The body of a fanless servo motor holds the stator, joins two end shields and sheds the heat. Measured from its rear end, the shields' faces lie at 0 and 223 mm; each has a 122 mm spigot, 6 mm long, with an O-ring. The stator stack is 122.18 mm across and fills 64 to 194 mm; a 5 mm pin at 188 mm, on top, guides it. Four M6 tie bolts run through at 57 mm to the sides and 35 mm up and down. Four M10 screws with 16 mm heads enter the front flange from behind, on the diagonals of a 165 mm circle.

On top, a power box 35 mm wide is centred at 25 mm, with M3 screws 14.5 mm along and 14.2 mm across from its middle. Its leads enter at 30.5 mm, and an M4 earth screw sits at 16 mm. A rating plate, 73 by 38 mm, is riveted at 173.5 mm. The stack puts in 27 Nm at peak, and the body reaches about 110 °C. The flange is 140 mm square; 400 are needed a year.

The section is the same from end to end, so an extrusion gives the grooves, hollow corners and bolt ways in one step; only the ends, bores and holes are machined. 6063 extrudes well and conducts heat.

The bore is 122 H6 for stack and spigots. Aluminium outgrows the steel stack by about 0.0014 mm per degree, so the 0.18 mm of interference lasts to about 148 °C, or 130 °C at the top of the H6 band. Behind the stack the bore drops to 118 mm. That makes a 2 mm shoulder for the stack, and keeps the box's blind M3 holes about 1 mm clear of the inside.

The outside is 134 mm square. Its corners are cut back to clear the M10 heads. Each face has six grooves, 3 mm wide and 4 mm deep, outside a plain middle strip where box and rating plate sit. The 7 mm tie bolt ways stay as extruded, with 2.4 mm of wall to the bore.

The part in CadQuery (millimetres):

```python
"""Motor body, built along z from its rear end, with +y up.

The X_ stations count from the motor's mounting face, 240 mm ahead of that end.
"""

import cadquery as cq

X_BODY = -240
X_FLANGE = -17
X_STATOR = -176
LEAD_IN = 0.5
PITCH = {2.5: 0.45, 3: 0.5, 4: 0.7, 5: 0.8, 6: 1, 8: 1.25, 10: 1.5, 12: 1.75, 16: 2}
N7 = -0.03
SPIGOT_L = 6


def corners_of(x, y):
    return [(x, y), (-x, y), (-x, -y), (x, -y)]


STATOR_D = 122
BODY_W, BODY_L, BODY_FACE, CORNER_R = 134, X_FLANGE - X_BODY, 88, 16
GROOVE_W, GROOVE_DEPTH, GROOVE_FIRST, GROOVE_PITCH, GROOVES, RIB_R = 3, 4, 27.5, 6, 3, 0.8
BODY_BORE = 118
TIE_HOLES = corners_of(57, 35)
TIE_WAY_D = 7  # ISO 273 coarse for M6, as the ways are left as extruded
BODY_IN = [
    (STATOR_D / 2 + LEAD_IN, 0),
    (STATOR_D / 2, LEAD_IN),
    (STATOR_D / 2, SPIGOT_L + 1),
    (BODY_BORE / 2 + LEAD_IN, SPIGOT_L + 1),
    (BODY_BORE / 2, SPIGOT_L + 1 + LEAD_IN),
    (BODY_BORE / 2, X_STATOR - X_BODY),
    (STATOR_D / 2, X_STATOR - X_BODY),
    (STATOR_D / 2, BODY_L - LEAD_IN),
    (STATOR_D / 2 + LEAD_IN, BODY_L),
]
STATOR_PIN = (5, 8)
X_STATOR_PIN = -52
X_RATING = -66.5
RATING_RIVETS = 68
RIVET_D = 2
RIVET_L = 3
X_BOX = -215
BOX_HOLES = corners_of(14.5, 14.2)
X_LEAD_HOLE = X_BOX + 5.5
LEAD_HOLE_D = 16
X_EARTH = X_BOX - 9


def half_turned(points):
    """The solid turned about z from a closed line of (r, z) points."""
    return cq.Workplane("XZ").polyline(points).close().revolve(360, (0, 0), (0, 1))


def tapped(d, length):
    """A tapped blind hole below z = 0: the thread, the core drilled on, and the drill's point."""
    core, depth = (d - PITCH[d]) / 2, length + 2 * PITCH[d]
    return half_turned(
        [(0, -depth - 0.6 * core), (core, -depth), (core, -length), (d / 2, -length), (d / 2, 0), (0, 0)]
    ).val()


top = BODY_W / 2

# The motor's square with its four hollow corners
corner = BODY_FACE / 2 + BODY_W / 4
hollows = (
    cq.Workplane("XY")
    .pushPoints(corners_of(corner, corner))
    .rect(BODY_W / 2, BODY_W / 2)
    .extrude(BODY_L)
    .edges("|Z")
    .fillet(CORNER_R)
)
body = cq.Workplane("XY").rect(BODY_W, BODY_W).extrude(BODY_L).cut(hollows)

# The extruded section: ribbed faces, bore and tie bolt holes
grooves = [side * (GROOVE_FIRST + k * GROOVE_PITCH) for k in range(GROOVES) for side in (1, -1)]
body = (
    body.pushPoints([(x, y) for x in (top, -top) for y in grooves])
    .slot2D(2 * GROOVE_DEPTH, GROOVE_W)
    .cutThruAll()
    .pushPoints([(x, y) for x in grooves for y in (top, -top)])
    .slot2D(2 * GROOVE_DEPTH, GROOVE_W, 90)
    .cutThruAll()
    .edges("|Z")
    .filter(lambda e: max(abs(e.Center().x), abs(e.Center().y)) > top - 0.1)
    .fillet(RIB_R)
    .pushPoints(TIE_HOLES)
    .circle(TIE_WAY_D / 2)
    .cutThruAll()
    .cut(half_turned([(0, 0), *BODY_IN, (0, BODY_L)]))
)

# Holes in the top face, placed by (z, x)
box_hole = tapped(3, 7)
body = (
    body.copyWorkplane(cq.Workplane("ZX", origin=(0, top, 0)))
    .pushPoints([(X_LEAD_HOLE - X_BODY, 0)])
    .hole(LEAD_HOLE_D, 12)
    .pushPoints([(X_EARTH - X_BODY, 0)])
    .hole(4, 12)  # the frame's earth screw, on a seat left bare
    .pushPoints([(X_BOX - X_BODY + x, y) for x, y in BOX_HOLES])
    .cutEach(lambda loc: box_hole.moved(loc), True)
    .pushPoints([(X_RATING - X_BODY + side * RATING_RIVETS / 2, 0) for side in (1, -1)])
    .hole(RIVET_D, RIVET_L + 0.5)
    .pushPoints([(X_STATOR_PIN - X_BODY, 0)])
    .hole(STATOR_PIN[0] + N7, 8)
)

result = body
```
